We need 120 a year of the piece that clamps a joint's bearing and drives its angle sensor. Measure from the bearing's face toward the output arm.

- At 0: the bearing's inner ring, 50 to 58 mm across, standing 0.03 mm proud of the hub's face.
- At 12 mm: the arm's flat face.
- Through the middle: the hub's 15.96 mm spigot.
- Also through it: six M5 screws on a 34 mm circle from 0°, and two 5 mm dowels on a 30 mm circle at 90° and 270°.
- From 0 to 9 mm: a fixed ring of 62 mm bore surrounds it, cut down to 4 mm where the belt leaves.

The sensor belt is HTD 3M, 4 mm wide and 213 mm long, and lies from 4.8 to 8.8 mm. Its other wheel has 22 teeth, 52.5 mm away. The joint swings 135° and the sensor must stay within one turn. The screwed stack passes 152 N m at worst.

The piece is a spacer, a clamp and a toothed wheel in one, so everything must run true to one bore. I turn it from 7075-T6 bar, 12 mm long with a 16 mm bore, then mill the teeth and drill the holes.

A 54 mm collar at the bearing end overlaps the inner ring and presses it home. It is also the belt's flange.

Forty-eight teeth suit the 213 mm belt at 52.5 mm centres, and turn 135° into 295° at the sensor. The toothed band is 5 mm wide for the 4 mm belt. Its grooves are 2 mm wide and 1.2 mm deep.

Toward the arm the body drops to 42 mm, just below the groove floors at 42.7 mm, so the grooves run out openly. The screw holes are 5.5 mm and leave 1.25 mm of wall there. The dowel holes are 5.03 mm: the pulley slides on, yet the dowels still key the stack.

The part in build123d (millimetres):

```python
"""Hub pulley. The bearing's face is at z = 20 and the arm's at z = 8: the brief's distances run down from z = 20."""

import math
from build123d import *

CLEAR = {3: 3.4, 4: 4.5, 5: 5.5, 6: 6.6, 8: 9}
PIN_PLAY = 0.03
BEARING_Z = 20
CUP_PCD = 30
DOWEL = 5
SPIGOT = 16
HUB_PCD = 34
HUB_SCREWS = 6
BELT_PITCH = 3
HUB_TEETH = 48
SENSOR_TEETH = 22
CORD = 0.38
TEETH_Z, TEETH_TOP, GROOVE_W, GROOVE_DEPTH = 10.5, 15.5, 2, 1.2
HUB_PULLEY_R, SENSOR_PULLEY_R = (n * BELT_PITCH / math.tau - CORD for n in (HUB_TEETH, SENSOR_TEETH))
ARM_T = 10
OUTPUT_Z = -2


def sin(a):
    return math.sin(math.radians(a))


def cos(a):
    return math.cos(math.radians(a))


def around(d, angles, start=0):
    """Points on a circle, at these angles or evenly spaced if a count is given."""
    if isinstance(angles, int):
        angles = [start + 360 * k / angles for k in range(angles)]
    return [(d / 2 * cos(a), d / 2 * sin(a)) for a in angles]


def outline(points):
    """A face through points (x, y) or (x, y, corner radius)."""
    if sum(a[0] * b[1] - b[0] * a[1] for a, b in zip(points, [*points[1:], points[0]])) < 0:
        points = points[::-1]
    with BuildSketch() as face:
        Polygon(*[p[:2] for p in points], align=None)
        for x, y, r in (p for p in points if len(p) == 3):
            fillet(face.vertices().sort_by_distance((x, y, 0))[0], r)
    return face.sketch


def turn(profile, mode=Mode.ADD):
    revolve(Plane.XZ * outline(profile), Axis.Z, mode=mode)


def through(d, points):
    with Locations(*points):
        Hole(d / 2, 200)


HUB_HOLES = around(HUB_PCD, HUB_SCREWS)
HUB_PINS = around(CUP_PCD, 2, 90)
PULLEY_Z = OUTPUT_Z + ARM_T
HUB_PULLEY = {
    "low": [(20.7, PULLEY_Z), (21, PULLEY_Z + 0.3), (21, TEETH_Z), (HUB_PULLEY_R, TEETH_Z), (HUB_PULLEY_R, TEETH_TOP), (27, TEETH_TOP), (27, BEARING_Z - 0.3)],
    "high": [(26.7, BEARING_Z), (27, BEARING_Z - 0.3)],
    "low bore": [(SPIGOT / 2 + 0.5, PULLEY_Z), (SPIGOT / 2, PULLEY_Z + 0.5), (SPIGOT / 2, BEARING_Z - 0.5)],
    "high bore": [(SPIGOT / 2 + 0.5, BEARING_Z), (SPIGOT / 2, BEARING_Z - 0.5)]}


def section(ends):
    low, high = ends.get("low bore", [(0, ends["low"][0][1])]), ends.get("high bore", [(0, ends["high"][0][1])])
    return list(dict.fromkeys([*ends["low"], *ends["high"][::-1], *high, *low[::-1]]))


with BuildPart() as pulley:
    turn(section(HUB_PULLEY))
    with BuildSketch(Plane.XY.offset(TEETH_Z)):
        with PolarLocations(HUB_PULLEY_R - GROOVE_DEPTH + 2, HUB_TEETH):
            SlotOverall(4, GROOVE_W)
    extrude(amount=TEETH_TOP - TEETH_Z, mode=Mode.SUBTRACT)
    through(CLEAR[5], HUB_HOLES)
    through(DOWEL + PIN_PLAY, HUB_PINS)

result = pulley.part
```
